Design the end cover that joins a hydraulic motor to a worm housing, twenty a year. From the housing's end face, 168 mm across with a 100 mm bore, the bearing's outer ring lies 6 mm inside behind a 1 mm shim; the cover holds it against 97 kN of thrust. The housing's screws are fourteen M10 on a 70 mm radius, in steps of 22.5 degrees; the two places nearest the worm wheel stay empty, for the wall is thin there. The worm's splined socket, 44 mm across, ends 24 mm outside the face. The motor has an 82.47 mm pilot 6 mm long, two M12 bolts 106.4 mm apart on a line square to the direction of the wheel, and a flange that overhangs some of the housing's screws. It gives 1100 Nm. Grease must stay in, rain out.

The cover does two jobs: it presses on the bearing and it centres the motor. I turn it from S355 hollow bar, with both diameters true to each other. A 99.92 mm spigot, 5 mm long, enters the housing and bears on the shim. On the other face an 82.55 mm recess, 8 mm deep, takes the pilot.

Thickness follows from the worm. At 32 mm, the end of the motor's pilot stands 26 mm outside the housing, 2 mm clear of the splined socket. A 78 mm bore lets the socket through. The same thickness gives the motor bolts 20 mm of M12 thread without breaking through.

The fourteen M10 screws are sunk 22.5 mm, so their heads end 12.5 mm below the face and the motor's flange can lie over them. Under each head 9.5 mm of steel carries the thrust, 97 / 14 = 7 kN a screw on average. The gap in the ring puts the screws' centre 9.8 mm off the thrust, so the two beside it take the most, 6.9 + 97 x 9.8 x 68 / 28400 = 9.2 kN. An M10 of class 8.8 clamps with about 25 kN, so the joint stays shut. Liquid gasket closes both joints, to the housing and under the motor's flange, and the outside is painted.

The part in build123d (millimetres):

```python
"""Motor cap."""

import math
from build123d import *

PLAY = 0.08
G14, G38, G12, G34 = 13.157, 16.662, 20.955, 26.441
PITCH = {3: 0.5, 5: 0.8, 6: 1, 8: 1.25, 10: 1.5, 12: 1.75, 16: 2, 20: 2.5, G14: 1.337, G38: 1.337, G12: 1.814, G34: 1.814}
TAP_DRILL = {3: 2.5, 5: 4.2, 6: 5, 8: 6.8, 10: 8.5, 12: 10.2, 16: 14, 20: 17.5, G14: 11.8, G38: 15, G12: 19, G34: 24.5}
CLEAR = {3: 3.4, 5: 5.5, 6: 6.6, 8: 9, 10: 11, 12: 13.5, 16: 17.5, 20: 22}
COUNTERBORE = {8: 14, 10: 17.5, 12: 20}
BARREL_D = 168
MOTOR_CAP_T = 32
WORM_CAP_SPIGOT = 5
WORM_CAP_R = 70
WORM_CAP_GRIP = 9.5
BEARING_OD = 100
MOTOR_PILOT = 82.55
MOTOR_RECESS = 8
MOTOR_SCREWS = 106.4


def polar(radius, angle, centre=(0, 0)):
    return centre[0] + radius * math.cos(math.radians(angle)), centre[1] + radius * math.sin(math.radians(angle))


def ring_of(radius, count, start=0):
    return [polar(radius, start + 360 * k / count) for k in range(count)]


def closed(arcs):
    """A face from corners (start, middle, end); a sharp corner has no middle."""
    edges = []
    for (start, middle, end), following in zip(arcs, arcs[1:] + arcs[:1]):
        if middle is not None:
            edges.append(Edge.make_three_point_arc(start, middle, end))
        if (following[0] - end).length > 1e-6:
            edges.append(Edge.make_line(end, following[0]))
    face = Face(Wire(edges))
    return face if face.normal_at().Z > 0 else -face


def outline(*corners):
    """A polygon through (x, y); a third number rounds that corner."""
    points, arcs = [Vector(c[0], c[1]) for c in corners], []
    for k, (p, c) in enumerate(zip(points, corners)):
        a, b = (points[k - 1] - p).normalized(), (points[(k + 1) % len(points)] - p).normalized()
        r, half = c[2] if len(c) > 2 else 0, math.radians(a.get_angle(b)) / 2
        arcs.append((p + a * (r / math.tan(half)), p + (a + b).normalized() * (r / math.sin(half) - r) if r else None, p + b * (r / math.tan(half))))
    return closed(arcs)


def section(*corners):
    """The half section (r, z) of a turned piece; a third number chamfers that corner."""
    points, cut = [Vector(c[0], c[1]) for c in corners], []
    for k, (p, c) in enumerate(zip(points, corners)):
        cut += [p + (q - p).normalized() * c[2] for q in (points[k - 1], points[(k + 1) % len(points)])] if len(c) > 2 else [p]
    return outline(*((p.X, p.Y) for p in cut))


def drilled(*steps, point=140):
    """What drills of (diameter, depth) take out below z = 0, the last with its point."""
    points, top = [(0, 0)], 0
    for d, depth in steps:
        points += [(d / 2, -top), (d / 2, -depth)]
        top = depth
    points.append((0, -top - steps[-1][0] / 2 / math.tan(math.radians(point / 2))))
    return Solid.revolve(Plane.XZ * outline(*points), 360, Axis.Z)


def tapped(d, depth):
    return drilled((d, depth), (TAP_DRILL[d], depth + 3 * PITCH[d]))


def turned(*corners):
    with BuildPart() as piece:
        with BuildSketch(Plane.XZ):
            add(section(*corners))
        revolve(axis=Axis.Z)
    return piece.part


WORM_CAP_SCREWS = ring_of(WORM_CAP_R, 16, 11.25)[1:-1]  # none at the two places where the housing's wall is too thin


def worm_cap(thickness, *centre):
    spigot = (BEARING_OD - PLAY) / 2
    with BuildPart() as cap:
        add(turned((spigot, -WORM_CAP_SPIGOT, 0.8), (spigot, 0), (BARREL_D / 2, 0, 0.5), (BARREL_D / 2, thickness, 1.5), *centre))
        with Locations((0, 0, thickness)), Locations(*WORM_CAP_SCREWS):
            CounterBoreHole(CLEAR[10] / 2, COUNTERBORE[10] / 2, thickness - WORM_CAP_GRIP)
    return cap.part


floor = MOTOR_CAP_T - MOTOR_RECESS
with BuildPart() as cap:
    add(worm_cap(MOTOR_CAP_T, (MOTOR_PILOT / 2, MOTOR_CAP_T, 0.8), (MOTOR_PILOT / 2, floor), (39, floor), (39, -WORM_CAP_SPIGOT)))
    with Locations((0, 0, MOTOR_CAP_T)), Locations(*ring_of(MOTOR_SCREWS / 2, 2, 90)):
        add(tapped(12, 20), mode=Mode.SUBTRACT)

result = cap.part
```
